Behind a light slot of 82 x 11 in a cart's wall lie an opal window, 3 mm thick, and a circuit board with LEDs that face it. Both are 96 x 35. This part goes between them and keeps the LEDs at least 2.5 off the window.

From the slot's centre, four M3 studs pass through the whole stack at 30 to each side and 12.5 up and down; nuts on them press it together. The board's socket has its row of pins 12 below the centre, and the pins' ends stick out on this side over a length of about 9. Round sensors' nuts on the wall leave at least 61 to each side of the centre. It is dry inside. A cart has four lights, which makes 1,600 a year.

The stack is clamped by four nuts, so the spacer has to be solid round the studs and open everywhere else. A frame does both, where loose tubes on the studs would leave the board unsupported along its edges.

It is laser-cut from the same acrylic as the windows, but 4 mm thick, so it needs a sheet of its own. The windows' 3 mm sheet would serve both parts, but the LEDs stand on the board and take their own height out of the spacer: at 3 mm only LEDs up to 0.5 high stay 2.5 off the window, and usual ones, about 0.8 high, come to 2.2, which is 0.3 short. The 4 mm leave them 3.2; the studs stand 13.1 out of the wall, enough for the stack of 8.6 and nuts 4 high. The white frame also lets light through to the window.

The outline is 96 x 35, the same as its neighbours, with 3.4 holes for the studs. The opening is 84 x 15, larger than the light slot all round, so the frame casts no edge into it. That leaves 3.3 between opening and stud holes.

A notch 12.4 wide runs down from the opening to 14.5 below the centre, past the socket's pins. Under it a 3 mm strip keeps the frame closed.

The model, in build123d:

```python
"""Light spacer. Keeps the LEDs off the window, and clears the pins of the socket."""

from build123d import *

CLEAR = {3: 3.4, 4: 4.5, 5: 5.5, 6: 6.6, 8: 8.4}  # clearance holes
STUD_PITCH = (60, 25)
WINDOW_L, WINDOW_H, WINDOW_T, LIGHT_ROOM = 96, 35, 3, (84, 15)
LIGHT_SPACER_T = 4  # keeps LEDs 0.8 high 3.2 off the window
PLUGS = {"XH2": (7.4, 5.8, 10), "XH3": (9.9, 5.8, 10), "XH4": (12.4, 5.8, 10), "XH5": (14.9, 5.8, 10), "XH8": (22.4, 5.8, 10),
         "VH2": (7.9, 8.5, 16.5), "VH3": (11.8, 8.5, 16.5), "VH4": (15.8, 8.5, 16.5), "PUD14": (16, 8.3, 13), "PUD20": (22, 8.3, 13), "XT60": (15.6, 8.2, 24)}
LIGHT_SOCKET = ("XH4", 0, -12)  # on the back of the light board
BOTH = (-1, 1)


def corners(pitch_x, pitch_y, about=(0, 0)):
    """Four points on a rectangle."""
    return [(about[0] + i * pitch_x / 2, about[1] + j * pitch_y / 2) for i in BOTH for j in BOTH]


def make_light_window(thickness=WINDOW_T):
    with BuildPart() as window:
        with BuildSketch():
            RectangleRounded(WINDOW_L, WINDOW_H, 3)
            with Locations(*corners(*STUD_PITCH)):
                Circle(CLEAR[3] / 2, mode=Mode.SUBTRACT)
        extrude(amount=thickness)
    return window.part


with BuildPart() as spacer:
    add(make_light_window(LIGHT_SPACER_T))
    with BuildSketch():
        RectangleRounded(*LIGHT_ROOM, 2)
        with Locations((LIGHT_SOCKET[1], LIGHT_SOCKET[2] / 2)):
            RectangleRounded(PLUGS[LIGHT_SOCKET[0]][0], 5 - LIGHT_SOCKET[2], 2)
    extrude(amount=LIGHT_SPACER_T, mode=Mode.SUBTRACT)

result = spacer.part
```
